This plate is the floor of a welded carriage that carries a robot along two rails. Take the robot's upright axis as origin, with x along the track. Six guide blocks, 200 × 140 mm, sit underneath at x = −520, 0 and 520 and y = ±680 mm, each with four M14 threads at ±47.5 and ±58 mm. Their tops must lie in one plane, and a corner block takes up to 57 kN down or 35 kN up. A drum of 1,440 mm outside diameter and 15 mm wall is welded on top, round the origin. Two rack gearboxes reach down through the plate at x = −820 and −1,110, y = 525 mm, with 130 mm spigots and four M12 screws on a 215 mm circle. Two cable chains end on it at x = −1,130, y = ±125 mm, each held by two M8 screws at x = −1,090 mm, 110 mm to either side of the chain's middle. Also on top are an air unit at x = −1,020, y = −440 mm, on two M5 screws 200 mm apart along x, a rack greaser at x = −1,185, y = 355 mm, on two M5 screws 110 mm apart along x, and an M5 earth screw at x = −954.5, y = 125 mm. An M18 reference switch passes through the plate at x = −915, y = −595 mm, and a 6 mm grease hose at x = −1,190, y = 425 mm. The felt pinion that greases the rack hangs underneath on an M12 stud at x = −970, y = 544 mm. We need ten a year.

The blocks must share a plane, and welding the drum on will warp any plate. So I flame-cut the sled from 40 mm S235, have the carriage welded and stress-relieved, and only then mill six seats, 220 × 160 mm and 3 mm deep, in one set-up. That leaves 37 mm under the screw heads.

A corner block lies about 144 mm out from the middle of the drum's wall, so 57 kN bends the plate with 8.2 kNm. Over a 400 mm strip that is 90 MPa, well inside S235.

The load runs from the drum straight out to the blocks, so the middle does little. A window of 1,100 mm takes out 300 kg. The plate is 1,540 mm wide, just past the seats, and its tail runs back to x = −1,260 to carry the second gearbox and the chain ends. The gearbox holes are 132 mm, and the M12 threads are cut straight into the plate. The welding warps the top too, and the cutter that mills the seats from below doesn't reach it: half a millimetre across a gearbox's 215 mm screw circle tips a 38 mm wide pinion by 0.09 mm over its width. So I have each gearbox shimmed at its four screws, in steps of 0.05 mm, until its pinion bears across the full width of the rack's teeth. Such steps bring the tilt within 0.01 mm, and half a millimetre of shims still leaves the M12 screws 21.5 mm of thread. Eight 7 mm holes clamp it on the mill.

The part in build123d (millimetres):

```python
"""Sled."""

import math
from typing import NamedTuple
from build123d import *

CLEARANCE = {3: 3.4, 4: 4.5, 5: 5.5, 6: 6.6, 8: 9, 10: 11, 12: 13.5, 14: 15.5, 16: 17.5, 20: 22, 24: 26}  # ISO 273
PITCH = {3: 0.5, 4: 0.7, 5: 0.8, 6: 1, 8: 1.25, 10: 1.5, 12: 1.75, 14: 2, 16: 2, 20: 2.5, 24: 3, 36: 3, 45: 1.5}


def polar(radius, angle):
    return radius * math.cos(math.radians(angle)), radius * math.sin(math.radians(angle))


def ring(radius, count):
    """A bolt circle that straddles both axes."""
    return tuple(polar(radius, (k + 0.5) * 360 / count) for k in range(count))


def cross(radius):
    return tuple(polar(radius, angle) for angle in range(0, 360, 90))


def grid(xs, ys):
    return tuple((x, y) for x in xs for y in ys)


def both(size):
    return -size, size


def facing(way, level, u=0, v=0):
    """The plane that looks along way at that level; u and v are its origin's other two coordinates, in the order x, y, z."""
    sign = 1 if way[0] == "+" else -1
    origin, x_dir, z_dir = {"X": ((level, u, v), (0, 1, 0), (sign, 0, 0)), "Y": ((u, level, v), (1, 0, 0), (0, sign, 0)), "Z": ((u, v, level), (1, 0, 0), (0, 0, sign))}[way[1]]
    return Plane(origin, x_dir, z_dir)


class Bolts(NamedTuple):
    """A set of screws: thread, length, the thickness that they clamp, and their pattern. Cap screws are class 12.9; all screws and studs go in with thread locker."""
    d: int
    length: int
    grip: float
    points: tuple = ((0, 0),)
    kind: str = "Screw"

    @property
    def depth(self):
        return math.ceil(self.length - self.grip + 2 * PITCH[self.d])


class Clamps(NamedTuple):
    """Holes for the screws that hold a part on the mill; sunk where the cutter passes over their heads."""
    plane: Plane
    points: tuple
    depth: float
    sunk: bool = False

    @property
    def places(self):
        return [self.plane.from_local_coords(point) for point in self.points]


class Case(NamedTuple):
    """A sheet enclosure: x across, y up, z from its back to its door."""
    w: int
    h: int
    depth: int


SHEET = 3
SECTION = 2440
RAIL_Y = 680
BLOCK_X = (-520, 0, 520)
RACK_PITCH = 10
RACK_Y = 573
RACK_PINION_TEETH = 30
RACK_MODULE = RACK_PITCH / math.pi
RACK_BOLTS = Bolts(10, 45, 29, grid([SECTION * (k - 3.5) / 8 for k in range(8)], [22]))
CAM_Y = -RACK_Y - RACK_BOLTS.points[0][1]
WELD_STOCK, BLOCK_SEAT = 3, (220, 160, 12)
SLED_T = 40 - WELD_STOCK
SLED_SIDE, SLED_WINDOW_D = ((745, 420), (650, 550), (650, 770), (-650, 770), (-750, 720), (-1260, 720)), 1100
BLOCK_BOLTS = Bolts(14, 55, SLED_T, grid(both(47.5), both(58)))
DRIVE_X, DRIVE_Y = (-820, -1110), RACK_Y - RACK_MODULE * RACK_PINION_TEETH / 2
FELT_TEETH, FELT_X = 18, sum(DRIVE_X) / 2 - RACK_PITCH / 2  # the felt pinion that greases the rack
FELT_Y = RACK_Y - RACK_MODULE * FELT_TEETH / 2
GREASE_PORT = (-1190, 425)
SWITCH_D = 18
SWITCH_X = -915
CABINET = Case(760, 760, 300)
CABINET_X = -830
DEVICE_FOOT = 4
DEVICES = {"Circuit breaker": (108, 85, 75), "Power supply": (130, 125, 125), "Safety relay": (45, 100, 115), "Brake module": (45, 90, 115), "Terminal strip": (480, 60, 50), "Encoder interface": (150, 50, 110),
           "Head contactor": (55, 85, 95), "Fuse block": (110, 90, 70), "Air unit": (180, 80, 170),
           "Rack greaser": (90, 90, 160), "Head controller": (220, 100, 75), "Air regulator": (110, 60, 100), "Valve island": (150, 70, 60), "Heater terminal": (60, 50, 26)}
PORT_X = CABINET_X - (CABINET.depth - SHEET) / 2
EARTH_BOLT = Bolts(5, 10, 2, kind="Button screw")
CHAIN_Y = 125
CHAIN_END_X = -1130
CHAIN_BOLTS = Bolts(8, 16, 6, grid([40], both(110)))
SLED_EARTH_AT = (PORT_X + 24, CHAIN_Y)
MOTOR_FLANGE_T = 18
MOTOR_PILOT = 130
GEARBOX_BOLTS = Bolts(12, 40, MOTOR_FLANGE_T, cross(107.5))
CLAMP_HOLE, CLAMP_SINK = 7, (23, 8)
HOLDER_STUD = Bolts(12, 16, 0)


def outline(points, plane=Plane.XY):
    """A face through corners (x, y) or (x, y, radius)."""
    with BuildSketch(mode=Mode.PRIVATE) as sketch:
        area = sum(a[0] * b[1] - b[0] * a[1] for a, b in zip(points, [*points[1:], points[0]]))
        Polygon(*(p[:2] for p in (points if area > 0 else points[::-1])), align=None)
        for x, y, radius in (p for p in points if len(p) > 2):
            fillet(sketch.vertices().sort_by_distance((x, y, 0))[0], radius)
    return plane * sketch.sketch.face()


def symmetric(side):
    """An outline from its half above the x axis."""
    return (*side, *((x, -y, *rest) for x, y, *rest in side[::-1]))


def oblong(w, h, radius=0, plane=Plane.XY):
    return outline([(x * w / 2, y * h / 2, *([radius] if radius else [])) for x, y in ((1, 1), (-1, 1), (-1, -1), (1, -1))], plane)


def boss(d, z0, z1, plane=Plane.XY, points=((0, 0),), mode=Mode.ADD):
    add([plane * Solid.make_cylinder(d / 2, abs(z1 - z0), Plane((x, y, min(z0, z1)))) for x, y in points], mode=mode)


def bore(d, z0, z1, plane=Plane.XY, points=((0, 0),)):
    boss(d, z0, z1, plane, points, Mode.SUBTRACT)


def spin(profile, plane=Plane.XY, mode=Mode.ADD):
    """Revolves corners (radius, z[, fillet]) about the z of plane."""
    revolve(outline(profile, Plane(plane.origin, plane.x_dir, -plane.y_dir)), Axis(plane.origin, plane.z_dir), mode=mode)


def clear(bolts, plane, above=0, sink=0):
    """Clearance holes under the plane that the heads bear on, and counterbores sink deep over it."""
    bore(CLEARANCE[bolts.d], -bolts.grip, above, plane, bolts.points)
    if sink:
        bore(1.5 * bolts.d + 3, 0, sink, plane, bolts.points)


def tap(bolts, plane, depth=None):
    bore(bolts.d, -(depth or bolts.depth), 0, plane, bolts.points)


def clamp_holes(*sets):
    radius, sink = CLAMP_SINK[0] / 2, CLAMP_SINK[1]
    for plane, points, depth, sunk in sets:
        bore(CLAMP_HOLE, -depth, 0, plane, points)
        for point in points * sunk:
            spin([(0, 0), (radius, 0), (radius, -sink), (0, -sink - radius / math.tan(math.radians(59)))], Plane(plane.location * Pos(*point)), Mode.SUBTRACT)


def device_bolts(name):
    return Bolts(5, 10, DEVICE_FOOT, grid(both(DEVICES[name][0] / 2 + 10), [0]))


SLED_DEVICES = {"Air unit": (-1020, -440), "Rack greaser": (-1185, 355)}
BLOCK_SEATS = [facing("-Z", 0, x, y) for x, y in grid(BLOCK_X, both(RAIL_Y))]
SLED_CLAMPS = Clamps(facing("-Z", -WELD_STOCK), ring(660, 8), SLED_T + WELD_STOCK)

with BuildPart() as sled:
    extrude(outline([(x, y, 30) for x, y in symmetric(SLED_SIDE)], facing("+Z", -WELD_STOCK)), SLED_T + WELD_STOCK)
    bore(SLED_WINDOW_D, -WELD_STOCK, SLED_T)
    for seat in BLOCK_SEATS:
        extrude(oblong(*BLOCK_SEAT, seat), WELD_STOCK, mode=Mode.SUBTRACT)
        clear(BLOCK_BOLTS, seat)
    for x in DRIVE_X:
        bore(MOTOR_PILOT + 2, -WELD_STOCK, SLED_T, facing("+Z", 0, x, DRIVE_Y))
        tap(GEARBOX_BOLTS, facing("+Z", SLED_T, x, DRIVE_Y))  # the top stays as welded, so the gearboxes are shimmed at these screws
    for y in both(CHAIN_Y):
        tap(CHAIN_BOLTS, facing("+Z", SLED_T, CHAIN_END_X, y))
    for name, at in SLED_DEVICES.items():
        tap(device_bolts(name), facing("+Z", SLED_T, *at))
    tap(EARTH_BOLT, facing("+Z", SLED_T, *SLED_EARTH_AT))
    bore(SWITCH_D + 0.5, -WELD_STOCK, SLED_T, points=[(SWITCH_X, CAM_Y)])
    bore(CLEARANCE[12], -WELD_STOCK, SLED_T, points=[GREASE_PORT])
    tap(HOLDER_STUD, facing("-Z", -WELD_STOCK, FELT_X, FELT_Y))
    clamp_holes(SLED_CLAMPS)

result = sled.part
```
